- Needed: 300 a year, two on each glass lifter, one per side.
- Job: a folding outrigger arm that carries a castor beside the machine.
- Datum: the upright pivot axis. The castor's swivel axis lies 682 mm out, and its wheel can stand 42 mm further out. Its mounting plate, under the arm, reaches 55 mm along the arm to either side of that axis.
- The arm swings between two horizontal lugs, 62 mm apart, on a 20 mm pin. The pin runs in a sleeve of 30 mm outside diameter that is welded upright into the arm.
- A 12 mm lock pin drops through lugs and arm, 40 mm out from the pivot.
- The chassis face is 40 mm behind the pivot. The arm folds past it, 85° rearward and 70° forward.
- A sensor flag, an upright bar 14 mm square and 58 mm long, is welded across the open inner end; it must stop 2 mm short of that face.
- Load: 3.9 kN upward at the castor's wheel.
- Wet sites, rough handling.

This is a cantilever with two cross holes, so I start from stock tube: 60 x 60 x 4 in S355, which leaves 1 mm above and below between the lugs. The weakest plain section is at the lock hole, where 3.9 kN x 684 mm gives 2.7 kNm. With 12.5 mm taken out of the top and bottom walls, 11.9 cm³ remain: 225 MPa, against 355.

The inner end stops 24 mm behind the pivot. Its corners then swing at 38.4 mm and clear the chassis face at 40 mm, and the 14 mm flag ends at 38 mm, with the 2 mm asked for. The outer end runs to 742 mm, 5 mm past the castor's plate. The overall length is 766 mm.

The tube is sawn square and drilled through both walls: 30.25 mm for the sleeve, which is welded in and dressed flush, since a bead would foul the lugs 1 mm away, and 12.5 mm for the lock pin, loose enough to drop in by hand.

The part in build123d (millimetres):

```python
"""Swing leg, drawn standing on its inner end: the upright pivot axis is Y here, and the arm runs outward along +Z."""

from functools import cache
from build123d import *

LEG = 60
LEG_WALL = 4
LEG_TIP = 1110
SWING_Y = 368
SWING_TAIL = 24
SWING_LOCK = 40
LEG_SLEEVE_HOLE = 30.25
LOCK_HOLE = 12.5
Y = Vector(0, 1, 0)
BASE = (Align.CENTER, Align.CENTER, Align.MIN)


def hollow(w, h, wall):
    """A cold-formed hollow section, EN 10219."""
    with BuildSketch() as sketch:
        RectangleRounded(w, h, 2 * wall)
        RectangleRounded(w - 2 * wall, h - 2 * wall, wall, mode=Mode.SUBTRACT)
    return sketch.sketch


def rod(d, length, way, *starts, mode=Mode.ADD):
    with Locations(*[Plane(start, z_dir=way) for start in starts]):
        Cylinder(d / 2, length, align=BASE, mode=mode)


def drilled(d, depth, way, *mouths):
    rod(d, depth, way, *mouths, mode=Mode.SUBTRACT)


@cache
def make_swing_leg():
    with BuildPart() as part:
        extrude(Plane.XY.offset(-SWING_TAIL) * hollow(LEG, LEG, LEG_WALL), SWING_TAIL + LEG_TIP - SWING_Y)
        drilled(LEG_SLEEVE_HOLE, LEG, Y, (0, -LEG / 2, 0))
        drilled(LOCK_HOLE, LEG, Y, (0, -LEG / 2, SWING_LOCK))
    return part.part


result = make_swing_leg()
```
